Each side of a robot's wrist has an open well, with a belt drive on one side and cables on the other, that must be closed against water to IP67, about 10 kPa. The cheek's machined face is a long oval of 67 mm radius round two centres 130 mm apart, and the well in it has a radius of 57.5 mm; on the cable side a notch 6 mm wide, for zeroing the joint, cuts 4 mm into the face's edge at one end. Above the face the contents stay within 56 mm radius, but for a cable clip that reaches 56.9 mm at the face and 56.7 mm at 0.85 mm above it, and stand up to 15 mm high. A rubber seal on the face is 0.85 mm thick when squeezed, and six M3 threads, 7 mm deep, lie 61.5 mm from the line between the centres: two at each end, 40° off the long axis, and one midway along each side; 600 are needed a year, and fitters take them off for repairs.

At 600 a year I mill these from aluminium plate: no tooling, a flat sealing rim and little weight at the end of the arm. One shape serves both sides.

The cover is 18 mm high with a 3 mm top. Its room is 15 mm deep, and the seal adds 0.85, which is the clearance over the tallest contents. Under 10 kPa the top, 114 mm wide inside, bends by less than 0.15 mm, so it does not touch them. Beside the cable clip the room, 57 mm in radius, leaves only 0.3 mm, and the cover can shift 0.2 mm on its screws; push the clip inward as its own screw is tightened.

The outline has a radius of 66 mm, 1 mm inside the cheek's edge. The rim is 9 mm wide, which gives the seal its land and just holds the screws. At the cheek's notch 5.5 mm of land is left, still an unbroken band. The screws' heads sit in 6 mm counterbores with 5 mm of metal below, so that M3 × 12 screws reach 6 mm into the cheek. An 8 mm radius round the top edge keeps it from catching on things.

The model, in CadQuery:

```python
"""Wrist cover. z = 0 is the underside of its rim, which lies on the seal; its top is up."""

import math
import cadquery as cq

CLEAR = {3: 3.4, 4: 4.5, 5: 5.5, 6: 6.6, 8: 9, 10: 11, 12: 13.5, 16: 17.5}


def polar(r, angle, at=(0, 0)):
    return at[0] + r * math.cos(math.radians(angle)), at[1] + r * math.sin(math.radians(angle))


CHEEK_R = 67
BELT_CENTRES = 130
WELL_R = 57.5
LID_H, LID_BEVEL, LID_WALL, LID_SCREW_R = 18, 8, 3, 61.5
LID_POINTS = [polar(LID_SCREW_R, a, (-BELT_CENTRES * (90 < a < 270), 0)) for a in (40, 140, 220, 320)] + [(-BELT_CENTRES / 2, side * LID_SCREW_R) for side in (1, -1)]


def stadium(r):
    """A long oval like the cheek's: round about the origin and about a second centre, BELT_CENTRES away along -x."""
    return cq.Workplane("XY").center(-BELT_CENTRES / 2, 0).slot2D(BELT_CENTRES + 2 * r, 2 * r)


LID_R, LID_ROOM_R = CHEEK_R - 1, WELL_R - 0.5

result = (
    stadium(LID_R)
    .extrude(LID_H)
    .faces(">Z")
    .edges()
    .fillet(LID_BEVEL)
    .cut(stadium(LID_ROOM_R).extrude(LID_H - LID_WALL))
    .faces(">Z")
    .workplane(origin=(0, 0, LID_H))
    .pushPoints(LID_POINTS)
    .cboreHole(CLEAR[3], 6, LID_H - 5)
)
```
